The toy's hand pump needs a top that keeps the plunger in, guides it and lets air in.

Heights are from the barrel's top rim. The barrel is 15.0 mm outside. Two opposite bumps, 4.6 mm across and 0.55 mm proud, sit 4.5 mm below the rim, with a ramp on their upper side. A clip surrounds the barrel from 9 mm down, so stay above that. The plunger's stem is 10.0 mm, and its piston is too big to pass. The handle, 17.2 mm across at its foot, has to land 2.0 mm above the rim at the end of each stroke.

Pulled up, the piston strikes this part from below; allow for a 40 N tug. The pump draws 8 cm³ a stroke, about once a second. The part is slipped over the stem before the handle goes on, then closed onto the barrel at our bench, without tools. 50,000 a year.

A short sleeve with a roof does all of it. The roof is 2.0 mm thick and rests on the barrel's rim, so the handle lands at the right height and its push goes straight into the barrel.

The stem passes through a 10.4 mm eye. The ring-shaped gap of π/4 × (10.4² − 10²) = 6.4 mm² guides the plunger and is also the air inlet, so no separate hole is needed.

The sleeve reaches 9 mm down, just to the clip, and is 17.4 mm across, to match the handle. Its mouth flares to ride over the bumps, which then spring into two round windows of 4.7 mm. The bore widens toward the mouth, which leaves the bumps a catch of about 0.46 mm there. A 40 N tug bears on about 2 × 4.6 × 0.46 = 4.2 mm², or 9.5 MPa. ABS takes that, and its 1.1 mm wall gives enough to snap on. A split mould forms the windows without separate slides, with a core from each end.

The part in CadQuery (millimetres):

```python
"""Pump cap. The barrel's top rim is at z = 74. Air comes in round the plunger. Two windows snap over the barrel's bumps"""

import cadquery as cq

BUMP_D = 4.6
PUMP_D = 15
PLUNGER_D = 10
PUMP_CAP = (65, 76)
CAP_ROOF = 2
PUMP_BUMP_Z = 69.5

PUMP_TOP = PUMP_CAP[1] - CAP_ROOF
CAP_R = 8.7

(low, high), eye = PUMP_CAP, PLUNGER_D / 2 + 0.2
r = PUMP_D / 2 + 0.03

cap = (
    cq.Workplane("XZ")
    .polyline([
        (r + 0.45, low),
        (CAP_R, low),
        (CAP_R, high - 0.5),
        (CAP_R - 0.5, high),
        (eye, high),
        (eye, PUMP_TOP + 0.3),
        (eye + 0.2, PUMP_TOP),
        (r, PUMP_TOP),
        (r + 0.08, low + 0.7),
    ])
    .close()
    .revolve(360, (0, 0, 0), (0, 1, 0))
)
windows = (
    cq.Workplane("XZ", origin=(0, 0, PUMP_BUMP_Z))
    .circle(BUMP_D / 2 + 0.05)
    .extrude(2 * CAP_R, both=True)
)

result = cap.cut(windows)
```
